Each of a passenger pod's four castors needs a mounting under the welded steel frame. Take the castor's swivel axis as the datum, with y rearward and z from the floor.

The castor's top face is at z 134, with holes for M8 bolts at x ±40, y ±30. The frame member above is 50 mm wide, from y −25 to 25, with its underside at z 142. At the two front castors a steel post also stands on your part. Its foot is at z 142 and covers x ±25, y −50 to −25.

The worst load is 2,040 N upward at the wheel, which trails the swivel by 35 mm in any direction. A castor must come off from below, with the deck in place above. Make one design for all four places: 240 a year.

The gap between castor and frame is 8 mm, so this is an 8 mm S235 plate, laser cut and welded under the member. The M8 holes are tapped in it. That gives 8 mm of thread, and nobody has to hold a nut under the deck.

The trailing wheel adds 2,040 × 0.035 = 71 Nm. Over the 60 mm between bolt rows that is about 1,200 N on a pair. With its half of the upward load, the pair on the wheel's side pushes on the plate with about 2,200 N. The holes lie only 5 mm outside the member's edge, so the plate hardly bends. But that leaves just 1 mm between the member's side and each thread, and a fillet there would run into it. So the fillets along the member stop 8 mm short of each hole, which leaves 56 mm between two holes. At the two front castors the post stands where the front one would run. A 4 mm fillet round the inside of the window, against the member's underside, makes up for the lost length with about 175 mm. It is laid from below, and stays 4 mm clear of the castor's top face.

The outline is 106 x 100 mm. It runs 13 mm past the hole centres at the sides and rear. In front it reaches y −57, which leaves a 7 mm ledge ahead of the post for a fillet weld. A 60 x 36 mm window under the member saves 0.13 kg and still leaves 7 mm of overlap along each edge.

The model, in CadQuery:

```python
"""Castor plate. At the nose, a shield post stands on its front end."""

import cadquery as cq

FLOOR = 170
SKIN = 3
WIDE = 50
TUBE = 25
BASE_TOP = FLOOR - SKIN
CASTOR_H = 134
CASTOR_HOLES = (80, 60)

half, front, rear = CASTOR_HOLES[0] / 2 + 13, -WIDE / 2 - TUBE - 7, CASTOR_HOLES[1] / 2 + 13
thick = BASE_TOP - TUBE - CASTOR_H
base = cq.Workplane("XY", origin=(0, 0, CASTOR_H))

window = base.rect(60, 36).extrude(thick).edges("|Z").fillet(10)
screws = base.rarray(*CASTOR_HOLES, 2, 2).circle(8 / 2).extrude(thick)

result = (
    base.center(0, (front + rear) / 2)
    .rect(2 * half, rear - front)
    .extrude(thick)
    .edges("|Z")
    .fillet(12)
    .cut(window)
    .cut(screws)  # tapped M8; the fillets along the member stop 8 mm short of these, and a 4 mm one runs round the window
)
```
